This is the skin side of a small muscle-sensing pod worn on the forearm. Datum: the middle of the seam with the upper shell, z up. The shell is 41 by 33 outside with 5 mm corners and 1.3 mm walls. Inside its two long walls, at mid-length, are pockets 0.55 deep, centred 1.5 above the seam. Its rear wall, at x -20.5, has a notch from y 2.7 to 7.3, 1.3 high. Three electrodes with 4 mm stems come through from the skin at (-14, -10.5), (14, -10.5) and (-14, 10.5), and carry a circuit board whose underside is at z 3.7. A cell, 25 by 20 by 3, lies on the floor under the board. It must close without screws, go in only one way round, and open again for a new cell. 50 a year; sweat and wiping are normal.

At 50 a year this is sintered PA12, 1.3 mm thick at the bottom, with a 0.4 mm rim standing out round the shell. A lip 0.9 mm thick locates it inside the walls with 0.15 mm of gap.

The snaps are two bridges in the long sides, 14 mm long, held at both ends and free underneath. Each has a barb 4 mm long that catches 0.45 mm behind the wall. Pushing it in strains the bridge by 12 x 0.45 x 0.9 / 14² = 2.5%, which PA12 stands for the few times it is opened. The barbs slope 45° both ways, so it also comes out. A key fits the notch in the rear wall, and beside it is a slot for a blade.

That notch is 1.3 high and the key only 1, so a lip no higher than the key would leave a slit 4.6 by 0.3 straight into the pod, and let sweat in. From y 2 to 8 the lip therefore stands 2.3 high: it covers the notch by 1 above and 0.7 at each side, and ends 1.4 below the board. The joint still has no seal, so the board's designer is asked to varnish the board too, all but its contacts.

Three hollow posts, 6 mm across with 4.2 mm holes, guide the electrodes' stems up to the board.

The part in CadQuery (millimetres):

```python
"""Pod floor. Here z is 0 at the top of the upper shell, so the seam lies at z -11.5."""

import cadquery as cq

POD_L, POD_W, POD_H, POD_R, POD_EDGE, POD_WALL, POD_SEAM = 41, 33, 14, 5, 2, 1.3, -11.5
POD_BOARD_Z = -7.8
ELECTRODES = [(-14, -10.5), (14, -10.5), (-14, 10.5)]
ELECTRODE_STEM = 4
CATCH_L, CATCH_Z, LIP = 14, (0.7, 2.3), (0.15, 0.9, 1)  # the floor's two catches are bridges that rise above its lip; LIP is the lip's gap to the wall, its thickness and its height
BARB, BARB_L, POD_KEY = 0.45, 4, (3, 7)  # a barb slopes 45 degrees both ways; a key under the rear wall lets the floor in one way only
POD_RIM = 0.4


def block(x, y, z):
    """A box between limits; a single number is a size about 0."""
    x, y, z = (sorted(v) if isinstance(v, tuple) else (-v / 2, v / 2) for v in (x, y, z))
    return cq.Workplane("XY").box(x[1] - x[0], y[1] - y[0], z[1] - z[0], centered=False).translate((x[0], y[0], z[0]))


def pod_plan(inset, z, height):
    """The pod's rounded outline, moved in by inset and raised from z by height."""
    return (
        cq.Workplane("XY", origin=(0, 0, z))
        .rect(POD_L - 2 * inset, POD_W - 2 * inset)
        .extrude(height)
        .edges("|Z")
        .fillet(POD_R - inset)
    )


def pod_barbs():
    """The barbs on the floor's two catches."""
    root, tip, z = POD_W / 2 - POD_WALL - LIP[0], POD_W / 2 - POD_WALL + BARB, POD_SEAM + sum(CATCH_Z) / 2
    barb = (
        cq.Workplane("YZ")
        .polyline([(root, z - 0.1 - (tip - root)), (tip, z - 0.1), (tip, z + 0.1), (root, z + 0.1 + (tip - root))])
        .close()
        .extrude(BARB_L / 2, both=True)
    )
    return barb, barb.rotate((0, 0, 0), (0, 0, 1), 180)


inside, (gap, lip_t, lip_h) = POD_WALL - POD_H, LIP

floor = pod_plan(-POD_RIM, -POD_H, POD_H + POD_SEAM).faces("<Z").edges().fillet(POD_EDGE * 0.75)
floor = (
    floor.union(pod_plan(POD_WALL + gap, POD_SEAM, lip_h))
    .union(block((-POD_L / 2, 2 - POD_L / 2), POD_KEY, (POD_SEAM, POD_SEAM + lip_h)))
    .union(block((POD_WALL + gap - POD_L / 2, 3 - POD_L / 2), (POD_KEY[0] - 1, POD_KEY[1] + 1), (POD_SEAM, POD_SEAM + 2.3)))  # the lip stands higher here, and covers the key's notch in the shell
    .cut(pod_plan(POD_WALL + gap + lip_t, inside, POD_H))
)

for side in (-1, 1):
    wall = side * (POD_W / 2 - POD_WALL - gap)
    floor = floor.union(block(CATCH_L + 5, (wall, wall - side * lip_t), (POD_SEAM, POD_SEAM + CATCH_Z[1])))
    floor = floor.cut(block(CATCH_L, (wall, wall - side * lip_t), (POD_SEAM, POD_SEAM + CATCH_Z[0])))
for barb in pod_barbs():
    floor = floor.union(barb)

floor = floor.cut(block((-POD_L, POD_WALL - POD_L / 2), (-POD_KEY[1], 0), (POD_SEAM - 0.7, POD_SEAM)))  # a blade turned in here opens it

stems = (
    cq.Workplane("XY", origin=(0, 0, inside))
    .pushPoints(ELECTRODES)
    .circle((ELECTRODE_STEM + 2) / 2)
    .extrude(POD_BOARD_Z - inside)
)
holes = (
    cq.Workplane("XY", origin=(0, 0, -POD_H))
    .pushPoints(ELECTRODES)
    .circle((ELECTRODE_STEM + 0.2) / 2)
    .extrude(POD_H)
)

result = floor.union(stems).cut(holes)
```
